This pin is the fixed lower pivot of a small scissor lift, two to a lift and two a year. From the outside inward it passes a 5 mm support, a 0.3 mm gap, a 4 mm arm, another 0.3 mm gap and a second 5 mm support, all with 5.2 mm holes. Each support is glued in place and may sit up to 0.15 mm off along the pin. Beyond the second support, 7.9 mm are free. The arm swings through about 45° and loads the pin with up to 70 N when a hand leans on the lift. The pin goes in from outside, must not wander out, and has to come out again for repair without damage.

The stack is 14.6 mm as drawn and up to 14.9 mm with both supports off their places. I put the retainer's bearing face 15 mm from the head, so it can always be fitted.

A head 8 mm across and 1.2 mm thick holds the outside. Inside, a standard 0.7 mm E-clip sits in a groove 4 mm across, and 2.5 mm of pin stand beyond the 15 mm mark. The clip comes off with a screwdriver.

The shank is 5 mm. The two supports share the 70 N, and the bending at mid-arm is about 133 N mm: 11 MPa on a 5 mm round. That load crosses the layers, since the pin is printed upright on its head so that it comes out round. It is therefore solid PLA in fine layers. Upright printing also shapes the groove: past a 0.3 mm ledge its upper flank slopes, so it needs no support.

The model, in build123d:

```python
"""Pivot pin."""

from build123d import *

PLAY = 0.3  # between faces that pass each other; also the chamfer of the head's edge on the bed
LEAD_IN = 0.4  # chamfer of the pin's inner end
PIN_D = 5
CLIP_BORE = 4
CLIP_T = 0.7
CLIP_GROOVE, CLIP_LEDGE = 0.8, 0.3  # beyond the ledge the flank slopes, so that it prints without support
CLIP_PLAY, PIN_OUT = 0.1, 2.5  # to the clip and to the pin's end, from the face that the clip bears on
ARM_T = 4
RAIL_GAP = 35  # between the two rails
RAIL_T = 5
PIVOT_HEAD_D, PIVOT_HEAD_T = 8, 1.2
PIVOT_END_PLAY = 0.4  # more room under the pivot pin's clip: rail and inner lug are each glued anywhere in their pocket's play
RAIL_Y = RAIL_GAP / 2  # each _Y is the face nearer the middle
INNER_Y = RAIL_Y - PLAY - ARM_T
LUG_Y = INNER_Y - PLAY - RAIL_T
PIVOT_CLIP_Y = LUG_Y - PIVOT_END_PLAY
ON_BED = (Align.CENTER, Align.CENTER, Align.MIN)
HANGING = (Align.CENTER, Align.CENTER, Align.MAX)


def grooved_pin(grip):
    """`grip` reaches from z = 0 to the face that its clip bears on."""
    root, rim, flank = CLIP_BORE / 2, PIN_D / 2, grip + CLIP_PLAY + CLIP_T
    with BuildPart(mode=Mode.PRIVATE) as pin:
        Cylinder(rim, grip + PIN_OUT, align=ON_BED)
        chamfer(pin.edges().filter_by(GeomType.CIRCLE).sort_by(Axis.Z)[-1], LEAD_IN)
        with BuildSketch(Plane.XZ):  # the clip's groove
            Polygon((root, flank - CLIP_GROOVE), (rim, flank - CLIP_GROOVE), (rim, flank + rim - root - CLIP_LEDGE),
                    (root + CLIP_LEDGE, flank), (root, flank), align=None)
        revolve(axis=Axis.Z, mode=Mode.SUBTRACT)
    return pin.part


head_d = PIVOT_HEAD_D
head_t = PIVOT_HEAD_T
grip = RAIL_Y + RAIL_T - PIVOT_CLIP_Y

with BuildPart(mode=Mode.PRIVATE) as pin:
    Cylinder(head_d / 2, head_t, align=HANGING)
    chamfer(pin.edges().filter_by(GeomType.CIRCLE).sort_by(Axis.Z)[0], PLAY)
    add(grooved_pin(grip))

result = pin.part
```
